- Yearly need: 480.
- Job: takes the pull of a folding ring screw into the frame wall of a driverless tug. The screw holds the deck down and serves as a lifting eye for the whole vehicle.
- Datum: the ring screw's axis; x outward; z = 0 at the underside of the deck's cup, which rests on this part.
- Ring screw: M10 with a thin waist. Its thread lies only between 10 and 19 mm below z = 0.
- A second screw, M4, comes down through the cup at x = 41.
- Frame wall: 5 mm steel from x = 26 to 31, its top edge 8 mm above z = 0. It may be notched, and this part is welded to it.
- Load: 130 kg hung from two of the four rings, so 640 N upward on each.
- The side panel's inner face is at x = 84.

The screw's thread starts 10 mm below the cup, so a 10 mm plate with a plain hole fills that depth and a weld nut beneath it takes the thread. The 12.5 mm hole seats the nut's pilot. The M4 thread is tapped straight into the plate.

The lug lies across the wall in a notch. It is 34 mm wide inside and 44 mm outside, and the shoulders stop against the wall's outer face, so the ring's position needs no jig.

The pull acts 26 mm from the wall: 640 × 26 = 16.6 N m. On a 34 × 10 section that is 29 MPa, low for S235.

The notch is open at the top, so only the weld to the wall holds the lug against the pull. Fillets of 3 mm throat must run under the lug along both faces of the wall, 34 mm long and 5 mm apart. The inner one takes 640 × 28.5 / 5 + 320 = 3970 N, which is 39 MPa, also low.

The outline is flat, so laser cutting gives it whole. Drilling and tapping finish it.

The model, in build123d:

```python
"""Deck lug. Lies across a frame wall, with its shoulders against it; the ring screw passes at the origin, into a weld nut. Here z = 0 is the lug's underside, 10 below the brief's z = 0."""

from build123d import *

WELD_NUT = (17, 8, 12.5)  # DIN 929 M10: flats, height, hole in the plate
RING_X, CUP_SCREW_X = 114, 155
DECK_LUG_W, DECK_LUG_HEAD, DECK_LUG_ENDS = 34, 44, (14, 9)  # its ends lie beyond its two holes
PLATE, THICK_PLATE = 5, 10
WALL_X = 140


def circles(points, d, mode=Mode.SUBTRACT):
    """Round holes in the sketch that is being drawn."""
    with Locations(*points):
        Circle(d / 2, mode=mode)


inner, shoulder, outer = -DECK_LUG_ENDS[0], WALL_X + PLATE - RING_X, CUP_SCREW_X - RING_X + DECK_LUG_ENDS[1]
half = [(inner, -DECK_LUG_W / 2), (shoulder, -DECK_LUG_W / 2), (shoulder, -DECK_LUG_HEAD / 2), (outer, -DECK_LUG_HEAD / 2)]
with BuildPart() as plate:
    with BuildSketch():
        Polygon(*half, *[(x, -y) for x, y in half[::-1]], align=None)
        fillet([v for v in vertices() if abs(v.X - shoulder) > 1], 8)
        circles([(0, 0)], WELD_NUT[2])
        circles([(CUP_SCREW_X - RING_X, 0)], 4)
    extrude(amount=THICK_PLATE)

result = plate.part
```
